This closes the top of a peristaltic pump and carries the rotor's upper bearing. The user should see tube and rollers without opening it.

Datum: the pump's axis at the housing's top face, z up.
- The housing reaches from x -42 to 34 and y -34 to 34. It has M4 threads at (-35, -9) and (27, 27), 14 mm deep, for screws 16 mm long.
- Its race is a bore 56 mm across. The rotor must run concentric with it.
- The bearing, 10 x 19 x 5 mm, stands from z -2 to 3 and takes about 30 N sideways. The motor takes all end thrust.
- The rotor's upper cheek is 46 mm across, from z -6 to -3. The tube must not climb past z -6.
- A stick-on cable clip with a 24 x 12 mm foot sits on top.
- The cover comes off to change the tube. 200 a year.

The cover centres the rotor, so everything round must share one axis. I mill it from clear cast acrylic in a single set-up from below: spigot, lip and bearing seat come out concentric. The cutter leaves the acrylic matt, so the recess's floor and the lip's lower face must then be polished clear, or the user can't see tube and rollers properly. The spigot's side and the bearing seat stay as milled, to keep their fits.

The spigot is 55.94 mm across and 6 mm deep, which gives 0.06 mm of play in the race. With the spigot doing the centring, two screws are enough to hold the cover down, and they are quickly undone for a tube change.

Inside the spigot a recess 48 mm across and 3.5 mm deep clears the rotor's cheek by 1 mm all round. The 4 mm ring that remains is a lip, level with the cheek's lower face, and it stops the tube from climbing.

The bearing slides into a 19.03 mm seat that ends at z 3.5. The 0.5 mm above it keeps end thrust off the cover. 30 N on a seat 19 x 5 mm is only 0.3 MPa. The plate is 6 mm thick, so 2.5 mm closes the seat and the top stays flat for the clip.

CAD program (CadQuery, mm):

```python
"""Pump cover."""

import cadquery as cq

PUMP_MOUTH = 42
PUMP_W = 68
LIP_R = 24
LIP_H = 3.5
COVER_BOLTS = [(-35, -9), (27, 27)]
COVER_T, COVER_SPIGOT, SPIGOT_D, COVER_POCKET = 6, 6, 55.94, 3.5  # the spigot centres the rotor's upper bearing on the race
COVER_BORE = 19.03


def pump_outline():
    return cq.Sketch().rect(PUMP_MOUTH + PUMP_W / 2, PUMP_W).vertices().fillet(5).reset()


spigot_end = cq.Workplane("XY", origin=(0, 0, -COVER_SPIGOT))

cover = (
    cq.Workplane("XY", origin=((PUMP_W / 2 - PUMP_MOUTH) / 2, 0, 0))
    .placeSketch(pump_outline())
    .extrude(COVER_T)
    .cut(cq.Workplane("XY").pushPoints(COVER_BOLTS).circle(2.25).extrude(COVER_T))
    .union(spigot_end.circle(SPIGOT_D / 2).extrude(COVER_SPIGOT))
    .cut(spigot_end.circle(LIP_R).extrude(LIP_H))  # the rotor's upper cheek runs inside the lip
    .cut(spigot_end.circle(COVER_BORE / 2).extrude(COVER_SPIGOT + COVER_POCKET))  # the bearing floats in it, and leaves end thrust to the motor
)
cover = (
    cover.edges("%CIRCLE")
    .filter(lambda e: e.Center().z < -1 and (e.Center().z < 0.1 - COVER_SPIGOT or e.radius() < LIP_R - 1))
    .chamfer(0.4)
)

result = cover
```
